This part joins a palletizing robot's turning reducer to the arm's support and houses the drive gears. Origin: reducer axis and upper face; X forward.

- Reducer: face 390 mm, pilot 316 × 14 high, eight M16 screws from below on a 352 circle, the first at 24° from X, 12 mm dowel at radius 176 and 46.5°, midway between two screws
- Arm support on top, at Z 127: M16 screws at (124, ±72), (163, ±104), (310, ±46), (388, ±46); 12 mm dowels at (215, 0), (398, 0), their holes drilled and reamed through the support once it is aligned and bolted on
- Motor mount on top at (−46, 140): spigot 100, four M12 on 215; a 70 mm pinion passes down
- Gear on the axis: 235 across, Z 75 to 99; its 100 mm bearing starts at Z 103
- Cable sleeve, 65 mm, with an 85 × 8 seal on top
- Stop peg, 43 mm with M20 stud, pointing down at (312, 0) to Z −66; 50 kN sideways near its tip in a crash
- Gauge pin, 10 mm, from the ring down into the base at radius 278, 140° from X, to set the turning axis to zero
- Turning torque 4 kN m
- Greased inside, dust outside
- 150 a year

A crash sets the strength: 50 kN at 312 mm is 15.6 kN m, most of which passes between the peg and the arm's support. The joint to the reducer turns the arm with 4 kN m. Its eight M16 screws at about 100 kN each hold 8 × 100 × 0.15 × 0.176 = 21 kN m by friction, so the dowel only clocks. It stands in a radial slot, and the pilot alone centres.

One ductile iron casting serves as gear case and structure. A single core forms the gear room and leaves through the reducer's opening. Bosses inside the roof give the rear turret screws 30 mm of thread.

The front screws lie well outside the reducer, so a nose 140 mm wide runs forward to X 415. The peg hangs under it in a socket 62 mm deep at full diameter, which makes the peg bend instead of levering on its stud.

The motor's opening is 100 mm, so the pinion comes out with its motor. Two of the mount's M12 holes break through the 18 mm roof into the grease, and a third leaves only 0.7 mm of cast wall beside it, so all four screws are set with sealant. Bearing and seal have separate seats with a wall between them. Pads on both flanks have M12 threads for lifting. Milling from below and above reaches every main seat.

The part in CadQuery (millimetres):

```python
"""Turret ring. Z counts from the robot's floor here: the reducer's upper face, the brief's zero, lies at Z 338."""

import math
import cadquery as cq

DRAFT, POCKET_DRAFT, PRINT = 1.3, 4, 30  # a core stands so far out of its casting
LEAD_IN, DOWEL_LEAD_IN, SPOT_FACE = 0.8, 0.5, 2
SLIP = 0.04
PITCH = {3: 0.5, 4: 0.7, 5: 0.8, 6: 1, 8: 1.25, 10: 1.5, 12: 1.75, 16: 2, 20: 2.5}
DRILL_PAST = 3  # pitches beyond the thread's depth
NECK_GROOVE = (327, 3.969, 2.25)
DOWEL_D = 12
DOWEL_DEEP = 22
SLOT_ROOM = (2, SLIP)  # along and across a dowel's slot; it points at the axis, so the dowel only clocks the reducer that the pilot centres
PORT, PORT_SPOT = (10, 1), 22  # thread and pitch of a grease port, and the spot face for its plug's sealing ring
ZERO_D = 10
ZERO_BOSS_R = 15
TOOLING = 8  # holes that hold a casting on the mill


def polar(radius, angle, about=(0, 0)):
    return about[0] + radius * math.cos(math.radians(angle)), about[1] + radius * math.sin(math.radians(angle))


def circle(diameter, count, start=0, about=(0, 0)):
    return [polar(diameter / 2, start + k * 360 / count, about) for k in range(count)]


def paired(points):
    """Each point and its mirror image across the X axis."""
    return [(x, side * y) for x, y in points for side in (1, -1)]


def symmetric(half):
    """An outline from its half on one side of the X axis."""
    return half + [(x, -y, r) for x, y, r in reversed(half)]


def rectangle(x0, y0, x1, y1, r):
    return [(x0, y0, r), (x1, y0, r), (x1, y1, r), (x0, y1, r)]


def window(x, y, length, width, r, angle=0):
    c, s = polar(1, angle)
    return [(x + c * u - s * v, y + s * u + c * v, q) for u, v, q in rectangle(-length / 2, -width / 2, length / 2, width / 2, r)]


STOP_RADIUS = 312
A1_ZERO_ANGLE = 140
A1_ZERO = polar(278, A1_ZERO_ANGLE)
A1_CASE_D, A1_CASE_Z, A1_PILOT_D, A1_PILOT = 390, (252, 338), 316, 14
A1_CASE_SCREWS = circle(352, 8, 24)
A1_CASE_DOWEL = polar(176, 46.5)
SLEEVE_LAND = 65
MODULE = 2.5
PINION_TEETH = 26
GEAR_TEETH = 92
GEAR_HUB = 80
GEAR_BEARING, SLEEVE_SEAL = (GEAR_HUB, 100, 10), (SLEEVE_LAND, 85, 8)  # 61816, lip seal
A1_MOTOR_ANGLE = 108
A1_MOTOR = polar(MODULE * (PINION_TEETH + GEAR_TEETH) / 2, A1_MOTOR_ANGLE)
RING_BOTTOM, RING_SKIRT, RING_PARTING, RING_DECK, RING_TOP, RING_ROOF = A1_CASE_Z[1], 348, 415, 458, 465, 447
RING_R, RING_DECK_R = 250, 228
NOSE, NOSE_BOTTOM = symmetric([(62, 150, 15), (140, 150, 40), (235, 70, 40), (415, 70, 25)]), 397
NOSE_POCKETS, NOSE_FLOOR = [(266, 0), (360, 0)], 421  # each with a drain
PEG_SEAT = 370
PEG_BOSS_R = 32
TURRET_PEG_D = 43
PEG_SOCKET, TURRET_PEG_THREAD = 62, 20
LIFT_PADS, LIFT_FACE, LIFT_WIDTH, LIFT_Z, LIFT_HOLES = (-68, 68), 257, 48, (358, 436), (378, 418)
LIFT_FLAT, LIFT_FLAT_TOP = 233, 452
ZERO_LUG, ZERO_LUG_Z = window(*polar(268, A1_ZERO_ANGLE), 50, 2 * ZERO_BOSS_R, 12, A1_ZERO_ANGLE), (388, 412)
NIPPLE_ANGLE, NIPPLE_Z, NIPPLE_DEEP = 205, 376, 18
TURRET_SCREWS = paired([(124, 72), (163, 104), (310, 46), (388, 46)])
TURRET_DOWELS = [(215, 0), (398, 0)]
RING_VENTS = [polar(140, 200), polar(140, 245)]  # plugged after they have held the casting
RING_GREASE = [polar(185, 175)] + RING_VENTS
RING_SEAT, PINION_WAY, GEAR_BOSS_R, GEAR_BOSS = [(A1_PILOT_D, A1_PILOT + 2)], 100, 62, 441
SLEEVE_SEAL_SEAT = [SLEEVE_SEAL[1:]]
GEAR_BEARING_SEAT = [(GEAR_BEARING[1], GEAR_BEARING[2] + 1), (96, GEAR_BEARING[2] + 3), (76, RING_TOP - GEAR_BOSS - SLEEVE_SEAL[2])]
SEAT_SQUARE = 204
BIG_MOTOR_CIRCLE = 215


def outline(corners, inset=0):
    """A closed wire through corners (x, y, radius), moved in by inset."""
    points = [cq.Vector(x, y) for x, y, _ in corners]
    sense = math.copysign(1, sum(a.cross(b).z for a, b in zip(points, points[1:] + points[:1])))
    bends = []
    for k, (point, (*_, radius)) in enumerate(zip(points, corners)):
        u, v = (point - points[k - 1]).normalized(), (points[(k + 1) % len(points)] - point).normalized()
        turn = math.atan2(u.cross(v).z, u.dot(v))
        left = cq.Vector(-u.y - v.y, u.x + v.x).normalized()
        point = point + left * (sense * inset / math.cos(turn / 2))
        radius = radius and max(radius - inset * math.copysign(1, turn * sense), 0.5)
        reach = radius * abs(math.tan(turn / 2))
        bends.append((point - u * reach, point + left * math.copysign(radius / math.cos(turn / 2) - radius, turn), point + v * reach))
    edges = []
    for (start, middle, end), following in zip(bends, bends[1:] + bends[:1]):
        if (end - start).Length > 1e-6:
            edges.append(cq.Edge.makeThreePointArc(start, middle, end))
        edges.append(cq.Edge.makeLine(end, following[0]))
    return cq.Wire.assembleEdges(edges)


def slab(corners, z0, z1, parting=None, edge=(0, 0), draft=DRAFT):
    """The outline from z0 to z1, drafted away from the parting, with its lower and upper edge rounded."""
    parting = z0 if parting is None else parting
    wires = [outline(corners, abs(z - parting) * math.tan(math.radians(draft))).moved(cq.Location((0, 0, z))) for z in sorted({z0, parting, z1})]
    body = cq.Workplane(obj=cq.Solid.makeLoft(wires, True))
    for end, radius in zip(("<Z", ">Z"), edge):
        if radius:
            body = body.faces(end).edges().fillet(radius)
    return body


def pocket(corners, mouth, floor, radius):
    """A cast recess that narrows from its mouth to a rounded floor."""
    return slab(corners, floor, mouth, mouth, (radius, 0), POCKET_DRAFT)


def spun(profile):
    """A solid of revolution about Z through (radius, z) or (radius, z, corner radius)."""
    wire = outline([(*point, 0)[:3] for point in profile]).moved(cq.Location(cq.Plane.XZ()))
    return cq.Workplane("XZ").add(wire).toPending().revolve(360, (0, 0, 0), (0, 1, 0))


def disc(at, r, z0, z1, parting=None, edge=(0, 0)):
    """A round boss, drafted like a slab."""
    parting = z0 if parting is None else parting
    side = [(r - abs(z - parting) * math.tan(math.radians(DRAFT)), z, edge[0] * (z == z0) + edge[1] * (z == z1)) for z in sorted({z0, parting, z1})]
    return spun([(0, z0), *side, (0, z1)]).translate((*at, 0))


def seat(steps, through=False):
    """A stepped bore that goes down from z = 0, steps (diameter, depth), with a lead-in."""
    r = steps[0][0] / 2
    profile, above = [(0, 0.5), (r + LEAD_IN, 0.5), (r + LEAD_IN, 0)], LEAD_IN
    for k, (d, depth) in enumerate(steps):
        depth += through and k == len(steps) - 1
        profile += [(d / 2, -above), (d / 2, -depth)]
        above = depth
    return spun(profile + [(0, -above)])


def tapped(size, depth):
    """A blind thread, with the tap drill's hole beyond it."""
    core, deep = round(size - PITCH[size] + 0.001, 1), depth + DRILL_PAST * PITCH[size]
    return spun([(0, 0.5), (size / 2, 0.5), (size / 2, -depth), (core / 2, -depth), (core / 2, -deep), (0, -deep - 0.3 * core)])


def plain(d, depth):
    return cq.Workplane("XY").workplane(offset=-depth - 1).circle(d / 2).extrude(depth + 1.5)


def grease_port(wall):
    """A spot face and a fine thread through a wall, for a plug with a sealing ring."""
    spot = cq.Workplane("XY").workplane(offset=-SPOT_FACE).circle(PORT_SPOT / 2).extrude(SPOT_FACE + 1)
    return plain(PORT[0], wall).union(spot)


def groove(mean, width, depth):
    return spun([((mean + x * width) / 2, z) for x, z in ((-1, 0.5), (1, 0.5), (1, -depth), (-1, -depth))])


def dowel_hole(d, depth):
    """A blind reamed hole with a lead-in."""
    return spun([(0, 0.5), (d / 2 + DOWEL_LEAD_IN, 0.5), (d / 2 + DOWEL_LEAD_IN, 0), (d / 2, -DOWEL_LEAD_IN), (d / 2, -depth), (0, -depth - 0.3 * d)])


def dowel_slot(d, depth):
    """A blind slot along X for a dowel of that diameter, with a lead-in."""
    length, width = (d + room for room in SLOT_ROOM)
    flanks = cq.Workplane("XY").slot2D(length, width).extrude(-depth)
    mouth = (
        cq.Workplane("XY")
        .slot2D(length + 2 * DOWEL_LEAD_IN, width + 2 * DOWEL_LEAD_IN)
        .workplane(offset=-DOWEL_LEAD_IN)
        .slot2D(length, width)
        .loft(ruled=True)
    )
    return flanks.union(mouth)


def radial(point):
    """The plane at that point whose X leads away from the axis."""
    return cq.Plane((*point, 0), (*point, 0), (0, 0, 1))


def sunk(tool, points, z, side=1, plane=cq.Plane.XY()):
    """The tool at each point, sunk into a face at height z that looks toward side."""
    turn = (0, 0 if side > 0 else 180, 0)
    return cq.Compound.makeCompound([tool.val().moved(cq.Location(plane) * cq.Location((x, y, z), turn)) for x, y in points])


def blend(casting, feature, radius):
    """Adds the feature and rounds the inside corner where it meets the casting."""
    known = cq.Compound.makeCompound(casting.edges().vals() + feature.edges().vals())
    return (
        casting.union(feature)
        .edges()
        .filter(lambda e: known.distance(cq.Vertex.makeVertex(*e.positionAt(0.4).toTuple())) > 1e-3)
        .fillet(radius)
    )


NIPPLE_FACE = cq.Plane((*polar(RING_R - 0.4, NIPPLE_ANGLE), NIPPLE_Z), (0, 0, 1), (*polar(1, NIPPLE_ANGLE), 0))
ORIGIN = [(0, 0)]


def ring_hollow():
    """The gear room of axis 1, with bosses left for the turret's screws."""
    mouth = A1_PILOT_D / 2 - 4
    room = spun([(0, RING_BOTTOM - PRINT), (mouth - 2, RING_BOTTOM - PRINT), (mouth, 378, 4), (194, 378, 6), (206, 361, 6), (RING_R - 14, 361, 8), (RING_R - 14, 402, 8),
                 (RING_DECK_R - 14, 408, 8), (RING_DECK_R - 16, RING_ROOF, 10), (GEAR_BOSS_R + 4, RING_ROOF, 3), (GEAR_BOSS_R, GEAR_BOSS, 3), (0, GEAR_BOSS)])
    for point in TURRET_SCREWS[:4] + TURRET_DOWELS[:1]:
        room = room.cut(disc(point, 22, 420, RING_TOP, RING_TOP, (6, 0)))
    lift_bosses = (
        cq.Workplane("XY", origin=(0, 0, 355))
        .pushPoints(paired([(x, LIFT_FACE - 19) for x in LIFT_PADS]))
        .rect(40, 38)
        .extrude(RING_ROOF - 355)
        .edges("|Z")
        .fillet(6)
    )
    return room.cut(lift_bosses)


def ring_casting():
    lean = math.tan(math.radians(DRAFT))
    ring = spun([(0, RING_BOTTOM), (A1_CASE_D / 2 - 0.5, RING_BOTTOM), (A1_CASE_D / 2, RING_SKIRT, 3), (RING_R - lean * (RING_PARTING - RING_SKIRT), RING_SKIRT, 6), (RING_R, RING_PARTING - 7),
                 (RING_R - 0.2, RING_PARTING, 6), (RING_DECK_R + 1, RING_PARTING + 3, 5), (RING_DECK_R, RING_DECK, 14), (0, RING_DECK)])
    parting = RING_PARTING - 7
    ring = blend(ring, slab(NOSE, NOSE_BOTTOM, RING_TOP, parting, (8, 0)), 5)
    ring = blend(ring, slab(window(*A1_MOTOR, SEAT_SQUARE - 8, SEAT_SQUARE - 8, 16), parting - 2, RING_TOP, parting), 2)
    ring = ring.union(disc((0, 0), 66, RING_ROOF, RING_TOP))
    ring = blend(ring, disc((STOP_RADIUS, 0), PEG_BOSS_R, PEG_SEAT, parting, parting), 5)
    ring = ring.union(slab(ZERO_LUG, *ZERO_LUG_Z, parting, (3, 2)))
    ring = ring.union(slab(rectangle(LIFT_PADS[0] - LIFT_WIDTH / 2 + 2, -LIFT_FLAT, LIFT_PADS[1] + LIFT_WIDTH / 2 - 2, -195, 8), parting, LIFT_FLAT_TOP, edge=(0, 5)))
    for x in LIFT_PADS:
        for side in (1, -1):
            ring = ring.union(slab(rectangle(x - LIFT_WIDTH / 2, side * 200, x + LIFT_WIDTH / 2, side * LIFT_FACE, 5), *LIFT_Z, parting, (3, 3)))
    for at in NOSE_POCKETS:
        ring = ring.cut(pocket(window(*at, 32, 44, 12), RING_TOP + 1, NOSE_FLOOR, 6))
    return ring.cut(ring_hollow())


ring = (
    ring_casting()
    .cut(sunk(seat(RING_SEAT), ORIGIN, RING_BOTTOM, -1))
    .cut(sunk(groove(*NECK_GROOVE), ORIGIN, RING_BOTTOM, -1))
    .cut(sunk(seat(GEAR_BEARING_SEAT, through=True), ORIGIN, GEAR_BOSS, -1))
    .cut(sunk(seat(SLEEVE_SEAL_SEAT), ORIGIN, RING_TOP))
    .cut(sunk(tapped(16, 28), A1_CASE_SCREWS, RING_BOTTOM, -1))
    .cut(sunk(dowel_slot(DOWEL_D, DOWEL_DEEP), ORIGIN, RING_BOTTOM, -1, radial(A1_CASE_DOWEL)))
    .cut(sunk(seat([(TURRET_PEG_D, PEG_SOCKET), (TURRET_PEG_THREAD, RING_TOP - PEG_SEAT)], through=True), [(STOP_RADIUS, 0)], PEG_SEAT, -1))
    .cut(sunk(plain(ZERO_D, ZERO_LUG_Z[1] - ZERO_LUG_Z[0]), [A1_ZERO], ZERO_LUG_Z[1]))
    .cut(sunk(seat([(PINION_WAY, RING_TOP - RING_ROOF + 2)], through=True), [A1_MOTOR], RING_TOP))
    .cut(sunk(tapped(12, 23), circle(BIG_MOTOR_CIRCLE, 4, 45, A1_MOTOR), RING_TOP))
    .cut(sunk(tapped(16, 30), TURRET_SCREWS, RING_TOP))
    .cut(sunk(dowel_hole(DOWEL_D, DOWEL_DEEP), TURRET_DOWELS, RING_TOP))
    .cut(sunk(grease_port(RING_DECK - RING_ROOF + 2), RING_GREASE, RING_DECK))
    .cut(sunk(plain(TOOLING, NOSE_FLOOR - NOSE_BOTTOM), NOSE_POCKETS, NOSE_FLOOR))
    .cut(sunk(plain(PORT[0], NIPPLE_DEEP), ORIGIN, 0, plane=NIPPLE_FACE))
)
for side in (1, -1):
    ring = ring.cut(sunk(tapped(12, 20), [(x, z) for x in LIFT_PADS for z in LIFT_HOLES], side * LIFT_FACE, side, cq.Plane.XZ()))

result = ring
```
